A cutlery tray needs a partition that separates the long cooking tools from everything else. Take y = 0 at the front wall's inner face, with y running to the rear, and z = 0 on the floor.

Front and rear walls each have a slot for it, 4.7 mm wide, with floors at y = -3 and y = 323 mm. It stands on the painted floor and finishes level with the rim at z = 38.

On its left, a crosswise partition, 4.5 mm thick and just as high, meets it at y = 82.25 mm. That one's end reaches 1.25 mm past your left face, give or take 0.25, and must be held there.

The floor needs stiffening along this line. In misuse, a hand pushes sideways with 150 N midway between the crosswise partition and the rear wall, 235.5 mm apart; the part must not break. Damp cloths, visible surfaces, 50,000 a year.

Between slot floors there are 326 mm. I make the strip 325.5 mm long, so that it drops in without bowing, and 4.5 mm thick for 0.2 mm of glue room in the slots.

The push asks for a strong material along the length, so it is laminated bamboo with the grain lengthwise. Taken as a bare strip, hinged at both supports, it sees (150 × 235.5 / 4) / (38 × 4.5² / 6) = 69 MPa, against roughly 100 MPa at break.

One housing in the left face, 4.7 mm wide and 1.5 mm deep, takes the crosswise partition. It leaves 3.0 mm of bamboo. That is the weakest section, and a push test has to prove it.

The lower edge stays square as a glue face, which makes the strip a rib for the floor. The top edges are rounded to 0.5 mm. The profile is moulded in long lengths, crosscut, and routed once, right across the strip. Varnish protects it from damp cloths.

CAD program (FreeCAD, mm):

```python
"""Long divider, lying along x: x = 0 is y = 160 in the tray, +x points to the front wall, -y to the left; z = 0 is the floor."""

import FreeCAD as App
import Part
from FreeCAD import Vector

LENGTH = 335
HEIGHT = 45
WALL = 7.5
DIVIDER = 4.5
EASE = 0.5  # break on the inner edges, where hands reach in
CROSS_BAY = 80  # clear, from the front wall to the cross divider
WALL_HOUSING = 3  # depth of a divider's seat in a wall
DIVIDER_HOUSING = 1.5  # depth of its seat in another divider
FIT = 0.2  # room for glue across a housing or groove
END_PLAY = 0.5  # along a divider, so that it goes in without bowing
BASE = 3  # stock MDF
LIP = 4  # wall under the base
INNER_LENGTH = LENGTH - 2 * WALL
FLOOR = LIP + BASE
DIVIDER_HEIGHT = HEIGHT - FLOOR  # what paint and glue add is sanded off with the rim
HOUSING_WIDTH = DIVIDER + FIT
CROSS_Y = -INNER_LENGTH / 2 + CROSS_BAY + DIVIDER / 2
LONG_LENGTH = INNER_LENGTH + 2 * WALL_HOUSING - END_PLAY
LONG_HOUSINGS = [-CROSS_Y]
length = LONG_LENGTH
housings = LONG_HOUSINGS

strip = Part.makeBox(length, DIVIDER, DIVIDER_HEIGHT, Vector(-length / 2, -DIVIDER / 2, 0))
# The lower edge stays square, as the glue face for the base
top_edges = [
    e
    for e in strip.Edges
    if e.CenterOfMass.z > DIVIDER_HEIGHT - 0.01
    and abs(e.tangentAt(e.FirstParameter).x) > 0.99
]
strip = strip.makeFillet(EASE, top_edges)

seats = [
    Part.makeBox(
        HOUSING_WIDTH,
        DIVIDER_HOUSING,
        DIVIDER_HEIGHT,
        Vector(x - HOUSING_WIDTH / 2, -DIVIDER / 2, 0),
    )
    for x in housings
]

result = strip.cut(seats)
Part.show(result)
```
